Where the 5 mm encoder lead leaves the top of a motor's rear cover, a gland must press a rubber seal round it to IP55 and let it bend forward. The datum is the hole's centre on the cover's flat top. Two M3 screws with 5.5 washers and 5.6 heads, 3.1 high together, stand 7 mm to either side across the motor; they seat on steel sleeves, 4.0 outside, that rise 5.0 from the cover. The seal is a flat gasket, 1.5 thick when squeezed, with a cone on top that narrows from 8.2 to 7.0 over 3 mm and needs 0.25 squeeze all round. A ferrule 6.4 across on the lead sits under the seal and must not be pulled through. A housing joint lies 6.5 in front. 20,000 a year, at up to 100 °C.

The gland is a straight-pull moulding in PBT-GF30, which stays stiff at 100 °C. It is 12.6 long, so it ends just behind the joint, 21 wide and 7.5 high, with 1° of draft and rounded top edges.

Its underside has a cone of 7.7 to 6.5, 0.25 smaller all round than the rubber, so closing the gland squeezes the seal onto the lead. Above it the throat is 5.7 by 5.1, narrower than the ferrule, which therefore can't follow a pull. From there the hole flares toward the front and reaches 5.2 ahead of centre at the top, or 5.35 with its rounded rim, so the lead begins its bend over a slope, 28° from upright. A lead that runs on forward bears on the rim where this slope meets the flat top, and a sharp edge there could cut into its jacket. The rim is therefore rounded by 0.25, which takes 0.15 of the 0.18 of flat in front of it.

The screws sit in side recesses 6.4 wide, whose floor at 3.5 is level with the sleeves' tops. The sleeves stop the screws, so the gasket is never crushed, and the heads stay 0.9 below the top.

CAD program (FreeCAD, mm):

```python
"""Encoder gland. x runs toward the motor's rear, y across it, and z up from the gland's underside, which lies 1.5 above the cover."""

import math

import FreeCAD as App
import Part
from FreeCAD import Vector

GLAND_W = 21
OUTLET_SCREW_Y = 7
OUTLET_DRAFT = 1
GLAND_EDGE_R = 0.8
BUSH_SQUEEZE = 0.25
SLEEVE_HOLE = 4.1
GLAND_L = 12.6
GLAND_H = 7.5
GLAND_STEP_H = 3.5
GLAND_RECESS_W = 6.4
GLAND_CORNER_R = 2
SIGNAL_HOLE_D = 5.3
CONE_D = 8.2
CONE_TIP_D = 7
CONE_H = 3
FUNNEL_L = 8.4
FUNNEL_SHIFT = -1
FUNNEL_RIM_R = 0.25  # nearly all that the flat in front of the funnel has room for
OUTLET_SCREWS = [(0, -OUTLET_SCREW_Y), (0, OUTLET_SCREW_Y)]


def oblong(front, rear, width, radius, z=0.0):
    y = width / 2
    x0, x1 = front + radius, rear - radius
    y0, y1 = radius - y, y - radius
    m = radius * math.sqrt(0.5)
    return Part.Wire([
        Part.LineSegment(Vector(x0, -y, z), Vector(x1, -y, z)).toShape(),
        Part.Arc(Vector(x1, -y, z), Vector(x1 + m, y0 - m, z), Vector(rear, y0, z)).toShape(),
        Part.LineSegment(Vector(rear, y0, z), Vector(rear, y1, z)).toShape(),
        Part.Arc(Vector(rear, y1, z), Vector(x1 + m, y1 + m, z), Vector(x1, y, z)).toShape(),
        Part.LineSegment(Vector(x1, y, z), Vector(x0, y, z)).toShape(),
        Part.Arc(Vector(x0, y, z), Vector(x0 - m, y1 + m, z), Vector(front, y1, z)).toShape(),
        Part.LineSegment(Vector(front, y1, z), Vector(front, y0, z)).toShape(),
        Part.Arc(Vector(front, y0, z), Vector(x0 - m, y0 - m, z), Vector(x0, -y, z)).toShape(),
    ])


def slot(y, length, radius, z):
    """A slot along y, with its end centres length apart."""
    y0, y1 = y - length / 2, y + length / 2
    return Part.Wire([
        Part.LineSegment(Vector(radius, y0, z), Vector(radius, y1, z)).toShape(),
        Part.Arc(Vector(radius, y1, z), Vector(0, y1 + radius, z), Vector(-radius, y1, z)).toShape(),
        Part.LineSegment(Vector(-radius, y1, z), Vector(-radius, y0, z)).toShape(),
        Part.Arc(Vector(-radius, y0, z), Vector(0, y0 - radius, z), Vector(radius, y0, z)).toShape(),
    ])


def ellipse(x, x_radius, y_radius, z):
    return Part.Wire([Part.Ellipse(Vector(x, 0, z), x_radius, y_radius).toShape()])


taper = GLAND_H * math.tan(math.radians(OUTLET_DRAFT))

gland = Part.makeLoft([
    oblong(-GLAND_L / 2, GLAND_L / 2, GLAND_W, GLAND_CORNER_R),
    oblong(-GLAND_L / 2 + taper, GLAND_L / 2 - taper, GLAND_W - 2 * taper, GLAND_CORNER_R - taper, GLAND_H),
], True, True)
top_edges = [e for e in gland.Edges if abs(e.CenterOfMass.z - GLAND_H) < 0.001]
gland = gland.makeFillet(GLAND_EDGE_R, top_edges)

for _, y in OUTLET_SCREWS:
    recess = Part.makeLoft([
        slot(y * 1.5, OUTLET_SCREW_Y, GLAND_RECESS_W / 2, GLAND_STEP_H),
        slot(y * 1.5, OUTLET_SCREW_Y, GLAND_RECESS_W / 2 + taper, GLAND_STEP_H + GLAND_H),
    ], True, True)
    gland = gland.cut(recess)

gland = gland.cut(Part.makeCone(CONE_D / 2 - BUSH_SQUEEZE, CONE_TIP_D / 2 - BUSH_SQUEEZE, CONE_H))

funnel = Part.makeLoft([
    ellipse(0, SIGNAL_HOLE_D / 2 + 0.2, SIGNAL_HOLE_D / 2 - 0.1, CONE_H),
    ellipse(FUNNEL_SHIFT, FUNNEL_L / 2, SIGNAL_HOLE_D / 2 + 0.1, GLAND_H),  # flared, so that the lead can bend forward
], True, True)
gland = gland.cut(funnel)
rim_centre = Vector(FUNNEL_SHIFT, 0, GLAND_H)
rim = [e for e in gland.Edges if e.CenterOfMass.distanceToPoint(rim_centre) < 0.1]
gland = gland.makeFillet(FUNNEL_RIM_R, rim)  # the lead bears on this rim

for x, y in OUTLET_SCREWS:
    gland = gland.cut(Part.makeCone(SLEEVE_HOLE / 2 + 0.1, SLEEVE_HOLE / 2, GLAND_STEP_H, Vector(x, y, 0)))

result = gland
Part.show(result)
```
